Please design the plate that carries a 12 kg benchtop wire stripper. Datum: its front left corner, x to the right, y to the rear.

- Motor: feet with 7 mm holes at x 107 and 197, y 197 and 309. It must slide 4 mm each way in y to tension a belt, and its M6 bolts are tightened from above only.
- Head: M5 screws at x 64 and 99, y 26.5 and 138.5.
- Hood: M5 at x 129, y 26 and 143.
- Belt guard: M4 at x 25, y 17 and 313.
- Wire rest, an extra: M4 at (131, 6), (189, 23), (189, 104), (224, 104).
- Earth strap: M4 ring near (76, 322), on bare metal.
- Rubber feet: 18 across, 10 high, with M4 x 8 screws that enter 4.5.

The belt pulls motor and head together with 120 N. The bench space is 300 x 400, the mass limit 3 kg. We need 500 a year, proof against workshop dust and damp hands.

The plate must stay flat under the belt's pull and hold many threads within 3 kg. I take aluminium 6061-T6, 8 thick and 245 x 330, which weighs 1.7 kg. Steel would exceed the limit even at 5 thick.

A laser cuts the outline and the four motor slots, 7 wide with 4 of travel each way. Under each slot I mill a groove 11.4 wide and 3 deep. A square M6 nut, 10 across flats, can't turn in it, so no second spanner is needed.

The M5 threads run through all 8 mm. Six feet stand near the edges in blind M4 holes 6.8 deep, which leave the top closed. The wire rest's holes are countersunk. Both right corners are cut by 45.

Powder coating protects the plate but insulates it. The threads are masked, and so is a spot face 12 across and 0.3 deep under the earth strap. The upper outer edge is rounded by 1 for the hands.

The model, in FreeCAD:

```python
"""Base. Origin: front left corner of the underside."""

import FreeCAD as App
import Part
from FreeCAD import Vector

FOOT_INSET = 11
FOOT_THREAD = 6.8                                   # depth of the blind holes
BASE_W, BASE_D, BASE_T = 245, 330, 8
BASE_CUT, BASE_R, BASE_EDGE = 45, 5, 1              # both right corners are cut
FEET = [(x, y) for x, inset in ((FOOT_INSET, FOOT_INSET), (166, FOOT_INSET), (BASE_W - FOOT_INSET, BASE_CUT + FOOT_INSET))
        for y in (inset, BASE_D - inset)]
SPARE_HOLES = [(131, 6), (189, 23), (189, 104), (224, 104)]      # M4, for a wire rest
SPARE_SINK = 5.2                                    # their mouths are countersunk
GUARD_X = 0
GUARD_W = 50
GUARD_FRONT = 26.5
GUARD_L = BASE_D - 2 * GUARD_FRONT
GUARD_TAB_HOLE = 9.5
GUARD_SCREWS = [(GUARD_X + GUARD_W / 2, y) for y in (GUARD_FRONT - GUARD_TAB_HOLE, GUARD_FRONT + GUARD_L + GUARD_TAB_HOLE)]
HEAD_X, HEAD_W = 58, 47
SPINDLE_Y = 49
FLANGE_FRONT = -29
FLANGE_REAR = 96
HEAD_SCREWS = [(x, y) for x in (6, HEAD_W - 6) for y in (FLANGE_FRONT + 6.5, FLANGE_REAR - 6.5)]
HOOD_X = 107
HOOD_FRONT = -15
HOOD_REAR = 86
HOOD_SCREW_X, HOOD_SCREW_OUT = 22, 8
HOOD_SCREWS = [(HOOD_SCREW_X, y) for y in (HOOD_FRONT - HOOD_SCREW_OUT, HOOD_REAR + HOOD_SCREW_OUT)]
MOTOR_X = 62
MOTOR_Y = 253
MOTOR_A, MOTOR_B, MOTOR_C, MOTOR_K = 112, 90, 45, 7
MOTOR_HOLES = [(MOTOR_C + x, y) for x in (0, MOTOR_B) for y in (-MOTOR_A / 2, MOTOR_A / 2)]
NUT_GROOVE = (11.4, 3)                              # under each slot, it keeps the square nut from turning
TAKE_UP = 4                                         # the base's slots, each way
BASE_EARTH, EARTH_SPOT = (76, 322), (12, 0.3)       # the base's earth screw; its spot face, which is masked from the powder


def drill(places, diameter, depth):
    """Flat-bottomed holes that go down from each place."""
    return [Part.makeCylinder(diameter / 2, depth, Vector(*place), Vector(0, 0, -1)) for place in places]


def slot(x, y, length, width, height):
    """Slot along y, up from the underside; length is between the centres of its ends."""
    r, h = width / 2, length / 2
    a, b = Vector(x - r, y - h, 0), Vector(x + r, y - h, 0)
    c, d = Vector(x + r, y + h, 0), Vector(x - r, y + h, 0)
    outline = Part.Wire([
        Part.Arc(a, Vector(x, y - h - r, 0), b).toShape(),
        Part.makeLine(b, c),
        Part.Arc(c, Vector(x, y + h + r, 0), d).toShape(),
        Part.makeLine(d, a),
    ])
    return Part.Face(outline).extrude(Vector(0, 0, height))


MOTOR_BOLTS = [(MOTOR_X + x, MOTOR_Y + y) for x, y in MOTOR_HOLES]
HEAD_BOLTS = [(HEAD_X + x, SPINDLE_Y + y) for x, y in HEAD_SCREWS]
HOOD_BOLTS = [(HOOD_X + x, SPINDLE_Y + y) for x, y in HOOD_SCREWS]

corners = [(0, 0), (BASE_W - BASE_CUT, 0), (BASE_W, BASE_CUT), (BASE_W, BASE_D - BASE_CUT), (BASE_W - BASE_CUT, BASE_D), (0, BASE_D)]
outline = Part.makePolygon([Vector(x, y, 0) for x, y in corners + corners[:1]])
base = Part.Face(outline).extrude(Vector(0, 0, BASE_T))
base = base.makeFillet(BASE_R, [e for e in base.Edges if e.BoundBox.ZLength > BASE_T / 2])
base = base.makeFillet(BASE_EDGE, [e for e in base.Edges if e.CenterOfMass.z > BASE_T - 0.01])

# IEC 71 base, slotted to tension the belt
base = base.cut([slot(x, y, 2 * TAKE_UP, MOTOR_K, BASE_T) for x, y in MOTOR_BOLTS])
base = base.cut([slot(x, y, 2 * TAKE_UP + 6, NUT_GROOVE[0], NUT_GROOVE[1]) for x, y in MOTOR_BOLTS])

# M4
base = base.cut(drill([(x, y, BASE_T) for x, y in SPARE_HOLES + GUARD_SCREWS + [BASE_EARTH]], 4, BASE_T))
sink = SPARE_SINK / 2                               # 90 degrees, so as deep as its radius
base = base.cut([Part.makeCone(0, sink, sink, Vector(x, y, BASE_T - sink)) for x, y in SPARE_HOLES])

# bare metal under the earth strap
base = base.cut(drill([(*BASE_EARTH, BASE_T)], *EARTH_SPOT))

# M5
base = base.cut(drill([(x, y, BASE_T) for x, y in HEAD_BOLTS + HOOD_BOLTS], 5, BASE_T))

# M4, blind
base = base.cut([Part.makeCylinder(2, FOOT_THREAD, Vector(x, y, 0)) for x, y in FEET])

result = base
Part.show(result)
```
